Between a servomotor and its gearbox, this part centres the two on seats that are in line within 0.02 mm, and encloses the coupling; measured from the motor's face, the gearbox's end face lies at 13.5 mm, with a 63.98 mm js6 spigot 5 mm long and four M4 threads on a 51 mm circle at 0, 90, 180 and 270°. The motor has a 59.98 mm js6 spigot, 2.5 mm long, and four clearance holes for M5 on a 90 mm circle at 45°, and its coupling sweeps a 36 mm circle from 4 to 13 mm, with an M4 clamp screw at 8.5 mm, 11 mm off the axis, that must be reached from one side with a 3 mm key through a hole closed by an 8 mm O-ring plug. It carries a 2.3 kg motor and 2.1 N m, in metal dust and water jets, and 400 are needed a year.

The plate is 80 mm square and 15 mm thick, milled from 6061-T6. The square gives the M5 threads metal at the corners and a flat side for the access hole.

The gearbox's spigot sits in a 1.5 mm recess, lengthened by a 3 mm collar, so that it is guided over 3.5 mm without a thicker plate. The recesses for both spigots, 64 and 60 mm, are bored to H6, which leaves each spigot 0.01 to 0.05 mm of play; with the seats' own error, the two axes can so stand up to 0.06 mm apart. A 40 mm bore clears the coupling by 2 mm.

M4 screws go in from the motor side. Their heads sink into counterbores 7.5 mm deep, below the motor's spigot, and leave 6 mm of metal under them.

The 8 mm access hole lies 11 mm off centre, in line with the clamp screw. Its mouth opens at 15° to 8.6 mm over 1.2 mm, so that the O-ring enters uncut. Opposite is a blind hole, 12 mm deep, by which the plate hangs for painting; being blind, it keeps the room shut. The faces toward motor and gearbox have no grooves for O-rings, so both take a film of flange sealant at assembly.

The part in build123d (millimetres):

```python
"""Adapter plate."""

import math
from collections import namedtuple
from build123d import *

class Round(float):
    """A corner's radius in a section, where a plain number is a chamfer."""


Tapped = namedtuple("Tapped", "d depth")
PITCH = {3: 0.5, 4: 0.7, 5: 0.8, 6: 1, 8: 1.25}  # metric coarse threads
CLEAR = {3: 3.4, 4: 4.5, 5: 5.5, 6: 6.6}  # ISO 273 clearance holes
DRILL_POINT = 140
LEAD = 0.5
JOINT_AT = -24.5
NECK_D = 70
NECK_END = -35.5
NECK_PILOT_D = 64
HUB_SEAT = -24.5
NECK_PCD = 51
HUB_AT = JOINT_AT + HUB_SEAT
CLAMP_Z = -16
CLAMP_OFFSET = 11
CLAMP_AT = HUB_AT + CLAMP_Z
ADAPTER_W, ADAPTER_T, ADAPTER_CORNER, ADAPTER_EDGE = 80, 15, 4, 0.4
ADAPTER_RECESS, ADAPTER_BORE, COLLAR_L = 1.5, 40, 3  # recess and collar hold the neck's pilot over 3.5
COLLAR_END = ADAPTER_T + COLLAR_L
MOTOR_AT = JOINT_AT + NECK_END + ADAPTER_RECESS - ADAPTER_T
MOTOR_PILOT_D = 60
MOTOR_PILOT_DEPTH = 3
MOTOR_PCD, MOTOR_THREAD = 90, Tapped(5, 9.5)
NECK_HEAD_D, NECK_HEAD_SEAT = 8, 7.5
ACCESS_D, ACCESS_Z = 8, CLAMP_AT - MOTOR_AT
HANGER_DEPTH = 12  # the open hole opposite the plug is blind, so the clamp's room stays shut; the plate hangs by it for painting
PLUG_HEAD_D, PLUG_HEAD_T = 9.5, 1
PLUG_L = 5
RING_LEAD_ANGLE, PLUG_LEAD_L = 15, 1.2  # the O-ring's lead-in to ISO 3601-2, under the plug's head
RING_LEAD_SLOPE = 2 * math.tan(math.radians(RING_LEAD_ANGLE))  # on diameter
ACCESS_MOUTH = [  # z = 0: the plate's side
    (0, -PLUG_L), (ACCESS_D, -PLUG_L), (ACCESS_D, -PLUG_LEAD_L, Round(2)), (ACCESS_D + RING_LEAD_SLOPE * PLUG_LEAD_L, 0, Round(0.2)), (PLUG_HEAD_D, 0),
    (PLUG_HEAD_D, PLUG_HEAD_T), (0, PLUG_HEAD_T)]


def traced(corners):
    """A closed section of (diameter, z[, chamfer or Round]) as points (radius, z, signed radius of the arc that ends there)."""
    points = []
    for before, (d, z, *broken), after in zip(corners[-1:] + corners[:-1], corners, corners[1:] + corners[:1]):
        if not broken:
            points.append((d / 2, z, 0))
            continue
        here, size = Vector(d / 2, z), broken[0]
        back, on = ((Vector(p[0] / 2, p[1]) - here).normalized() for p in (before, after))
        rounded = isinstance(size, Round)
        leg = size / math.tan(math.radians(back.get_angle(on)) / 2) if rounded else size
        start, end = here + back * leg, here + on * leg
        points += [(start.X, start.Y, 0), (end.X, end.Y, math.copysign(size, back.cross(on).Z) if rounded else 0)]
    return points


def section(corners):
    """The half section of a turned piece, on the XZ plane."""
    points = traced(corners)
    with BuildSketch(Plane.XZ) as half:
        with BuildLine():
            for start, end in zip(points[-1:] + points[:-1], points):
                if end[2]:
                    RadiusArc(start[:2], end[:2], end[2])
                else:
                    Line(start[:2], end[:2])
        make_face()
    return half.sketch


def drilled(d, depth):
    """A blind hole with its point, down from z = 0."""
    point = d / 2 / math.tan(math.radians(DRILL_POINT / 2))
    with BuildPart() as hole:
        revolve(section([(0, 0), (0, -depth - point), (d, -depth), (d, 0)]), Axis.Z)
    return hole.part


def access_mouth():
    """The rounded cone that leads the plug's O-ring into its hole, down from z = 0."""
    with BuildPart() as mouth:
        revolve(section(ACCESS_MOUTH), Axis.Z)
    return mouth.part


def core_hole(thread):
    """Diameter and depth of the hole that is drilled for a blind thread."""
    return round(thread.d - PITCH[thread.d] + 0.01, 1), thread.depth + 2 * PITCH[thread.d]


def tapped(thread):
    """A blind tapped hole, down from z = 0."""
    with BuildPart() as hole:
        add(drilled(*core_hole(thread)))
        Cylinder(thread.d / 2, thread.depth, align=(Align.CENTER, Align.CENTER, Align.MAX))
    return hole.part


def underside(z):
    """A face at z that looks toward -z; x stays, y is turned round."""
    return Plane((0, 0, z), x_dir=(1, 0, 0), z_dir=(0, 0, -1))


def adapter_outline():
    with BuildSketch() as outline:
        Rectangle(ADAPTER_W, ADAPTER_W)
        chamfer(outline.vertices(), ADAPTER_CORNER)
    return outline.sketch


with BuildPart() as plate:
    extrude(adapter_outline(), amount=ADAPTER_T)
    chamfer(plate.edges().filter_by(Plane.XY), ADAPTER_EDGE)
    revolve(section([(0, ADAPTER_T), (NECK_D, ADAPTER_T), (NECK_D, COLLAR_END, ADAPTER_EDGE), (0, COLLAR_END)]), Axis.Z)
    revolve(section([
        (0, 0), (MOTOR_PILOT_D + 2 * LEAD, 0), (MOTOR_PILOT_D, LEAD), (MOTOR_PILOT_D, MOTOR_PILOT_DEPTH), (ADAPTER_BORE, MOTOR_PILOT_DEPTH),
        (ADAPTER_BORE, ADAPTER_T - ADAPTER_RECESS), (NECK_PILOT_D, ADAPTER_T - ADAPTER_RECESS), (NECK_PILOT_D, COLLAR_END - LEAD),
        (NECK_PILOT_D + 2 * LEAD, COLLAR_END), (0, COLLAR_END)]), Axis.Z, mode=Mode.SUBTRACT)
    with Locations(underside(0)):
        with PolarLocations(NECK_PCD / 2, 4):
            CounterBoreHole(CLEAR[4] / 2, NECK_HEAD_D / 2, NECK_HEAD_SEAT)
        with PolarLocations(MOTOR_PCD / 2, 4, 45):
            add(tapped(MOTOR_THREAD), mode=Mode.SUBTRACT)
    with Locations(Plane((-ADAPTER_W / 2, -CLAMP_OFFSET, ACCESS_Z), z_dir=(-1, 0, 0))):  # the way to the clamp screw
        Hole(ACCESS_D / 2, depth=ADAPTER_W / 2 - ACCESS_D)
        add(access_mouth(), mode=Mode.SUBTRACT)
    with Locations(Plane((ADAPTER_W / 2, CLAMP_OFFSET, ACCESS_Z), z_dir=(1, 0, 0))):
        add(drilled(ACCESS_D, HANGER_DEPTH), mode=Mode.SUBTRACT)

result = plate.part
```
